- A right-handed propeller for a ducted underwater thruster that runs both ways; 900 are needed each year.
- Datum: the end face of the motor's rotor; plus is toward the tail.
- Rotor: 29.6 mm diameter, from -23 to 0, with a 1 mm chamfer at the end face. The face has four 3 mm holes at 8 mm radius, 90° apart: two for M3 screws, two to let cooling water through.
- Fixed parts: a hub rim of 17 mm radius ends at -24.5, the arms in front end at -24.5 out to 19 mm radius and slope up to -21.5 at 29 mm and beyond, and the struts behind start at +3.5.
- Duct: at least 34.7 mm radius.
- Load: 38 N of thrust and 0.3 N·m at peak, at about 3,800 rpm.
- Fresh and sea water, with sand and weed.

Three blades on a cup that slips over the rotor fill the room given. At 900 a year a mould pays, and polycarbonate is tough enough to survive grit.

The tip radius of 34 mm leaves at least 0.7 mm to the duct. Each blade spans 84°, so the three never overlap seen along the axis, and the mould opens straight. It parts along the middle of each blade, on steps that lean 5° so that they shut on a taper; the hub's draft turns round there too. The pitch is 70 mm. Sections are thickest at mid-chord and alike at both edges, because the propeller also runs in reverse.

One blade carries about 13 N some 10 mm outside its root. With a section of 30 x 1.9 mm on average that is roughly 7 MPa. Polycarbonate cracks from notches, so the blades run into the hub with R1.2. The cup's inner corner has R1, which the rotor's chamfer clears.

The model, in FreeCAD:

```python
"""Right propeller. The rotor's end face, the brief's datum, lies at z = 29.5; +z is toward the tail."""

import math
import FreeCAD as App
import Part
from FreeCAD import Vector

HUB_R = 17
HUB_WALL = 2
ROTOR_R = 14.8
ROTOR_END = 29.5
ROTOR_HOLE_R = 8
PROP_R, PROP_PITCH, PROP_Z, BLADES, BLADE_SPAN, BLADE_Z = 34, 70, 6, 3, 84, 11
BLADE_THICKNESS = [(14, 3, 1.2), (36, 1.8, 1)]  # radius, at mid-chord, at the edges
PROP_END = ROTOR_END + HUB_WALL
BLADE_ROOT = 1.2
HUB_CORNER = (1, 1.5)
SHUT_OFF = 5
CLEAR = {2: 2.4, 2.5: 2.9, 3: 3.4, 4: 4.5, 5: 5.5}
Z = Vector(0, 0, 1)


def polar(r, angle):
    return Vector(r * math.cos(math.radians(angle)), r * math.sin(math.radians(angle)), 0)


def half_section(points):
    """The outline of a round piece's section: (r, z) corners, a list for a curve."""
    edges = []
    at = points[0]
    for p in [*points[1:], points[0]]:
        ends = [at, *p] if isinstance(p, list) else [at, p]
        corners = [Vector(r, 0, z) for r, z in ends]
        if len(corners) == 3:
            edges.append(Part.Arc(*corners).toShape())
        else:
            edges.append(Part.LineSegment(*corners).toShape())
        at = ends[-1]
    return Part.Wire(edges)


def screw_surface(section, span=BLADE_SPAN, first=0):
    """An (r, z) section carried along the blade's helix."""
    start = BLADE_Z + PROP_PITCH * first / 360
    path = Part.makeHelix(PROP_PITCH, PROP_PITCH * span / 360, PROP_R)
    swept = path.makePipeShell([half_section(section)], True, True)
    return swept.translated(Z * start).rotated(Vector(), Z, first)


def blade_plan():
    inner = HUB_R - 1.2
    r0, r1 = 11, 4  # corner radii at the blade's first and last edges
    turn0 = math.degrees(math.asin(r0 / (PROP_R - r0)))
    turn1 = math.degrees(math.asin(r1 / (PROP_R - r1)))
    line0 = polar((PROP_R - r0) * math.cos(math.radians(turn0)), 0)
    line1 = polar((PROP_R - r1) * math.cos(math.radians(turn1)), BLADE_SPAN)
    mid0 = polar(PROP_R - r0, turn0) + polar(r0, (turn0 - 90) / 2)
    mid1 = polar(PROP_R - r1, BLADE_SPAN - turn1) + polar(r1, BLADE_SPAN - (turn1 - 90) / 2)
    tip0, tip1 = polar(PROP_R, turn0), polar(PROP_R, BLADE_SPAN - turn1)
    tip_mid = polar(PROP_R, (turn0 + BLADE_SPAN - turn1) / 2)
    curves = [
        Part.LineSegment(polar(inner, 0), line0),
        Part.Arc(line0, mid0, tip0),
        Part.Arc(tip0, tip_mid, tip1),
        Part.Arc(tip1, mid1, line1),
        Part.LineSegment(line1, polar(inner, BLADE_SPAN)),
        Part.Arc(polar(inner, BLADE_SPAN), polar(inner, BLADE_SPAN / 2), polar(inner, 0)),
    ]
    return Part.Face(Part.Wire([c.toShape() for c in curves]))


def hub_r(z, side):
    """The hub's skin narrows upward over the blades (1), and downward on the pads beneath them (-1)."""
    return HUB_R + 0.05 * (side < 0) - side * 0.45 * (z - PROP_Z) / (PROP_END - PROP_Z)


def blade_section(angle):
    """The foil on a plane through the axis: thickest at mid-chord, and alike at both edges, for it runs both ways. Both faces curve out into the hub."""
    z, fullness = BLADE_Z + PROP_PITCH * angle / 360, 1 - (2 * angle / BLADE_SPAN - 1) ** 2
    (root, a), (tip, b) = [(r, (edge + (middle - edge) * fullness) / 2) for r, middle, edge in BLADE_THICKNESS]
    faces = []
    for side in (-1, 1):
        r = hub_r(z + side * (a + BLADE_ROOT), side) + BLADE_ROOT - 0.03
        centre = Vector(r, z + side * (a + (b - a) * (r - root) / (tip - root) + BLADE_ROOT), 0)
        arc = [tuple(centre + polar(BLADE_ROOT, -side * turn))[:2] for turn in (180, 135, 90)]
        faces.append([(root, arc[0][1]), *arc, (tip, z + side * b)])
    under, over = faces[0], faces[1][::-1]
    section = half_section([*under[:2], under[2:4], under[4], *over[:2], over[2:4], over[4]])
    return section.rotated(Vector(), Z, angle)


def between_edges(part):
    """Trims to a blade's two edges, on planes that lean so that the mould's halves shut on a taper."""
    for angle, way in ((0, -90), (BLADE_SPAN, 90)):
        foot = Vector(0, 0, BLADE_Z + PROP_PITCH * angle / 360 - 2 * BLADE_ROOT)
        normal = polar(1, angle + way) + Z * math.tan(math.radians(SHUT_OFF))
        beyond = Part.makeBox(200, 200, 100, Vector(-100, -100, 0))
        part = part.cut(beyond.transformed(App.Placement(foot, App.Rotation(Z, normal)).toMatrix()))
    return part


def under_blade(section):
    """What lies of a ring beneath the middle of a blade."""
    ring = Part.Face(half_section(section)).rotated(Vector(), Z, -10).revolve(Vector(), Z, BLADE_SPAN + 20)
    return ring.cut(screw_surface([(10, 0), (45, 0), (45, 25), (10, 25)], BLADE_SPAN + 10, -5))


PROP_SCREWS = [(s * ROTOR_HOLE_R, 0) for s in (-1, 1)]
COOLING_HOLES = [(0, s * ROTOR_HOLE_R) for s in (-1, 1)]


def blade():
    """One blade, on a pad that turns the hub's draft round beneath it."""
    sections = [blade_section(-2 + (BLADE_SPAN + 4) * k / 8) for k in range(9)]
    foil = Part.makeLoft(sections, True, False, False, 8)
    foil = foil.common(blade_plan().extrude(Z * PROP_END))
    pad = under_blade([(HUB_R - 1, PROP_Z), *[(hub_r(z, -1), z) for z in (PROP_Z, PROP_END)], (HUB_R - 1, PROP_END)])
    return between_edges(foil.fuse(pad).removeSplitter())


def make_right_propeller():
    section = half_section([(0, ROTOR_END), (ROTOR_R + 0.12, ROTOR_END), (ROTOR_R + 0.52, PROP_Z), *[(hub_r(z, 1), z) for z in (PROP_Z, PROP_END)], (0, PROP_END)])
    p = Part.Face(section).revolve(Vector(), Z, 360)
    for z, r in zip((ROTOR_END, PROP_END), HUB_CORNER):
        rim = [e for e in p.Edges if abs(e.CenterOfMass.z - z) < 0.1 and isinstance(e.Curve, Part.Circle)]
        p = p.makeFillet(r, rim)
    one = blade()
    p = p.fuse([one.rotated(Vector(), Z, 360 * k / BLADES) for k in range(BLADES)]).removeSplitter()
    holes = [Part.makeCylinder(CLEAR[3] / 2, HUB_WALL + 2, Vector(x, y, ROTOR_END - 1)) for x, y in PROP_SCREWS + COOLING_HOLES]
    return p.cut(holes)


result = make_right_propeller()
Part.show(result)
```
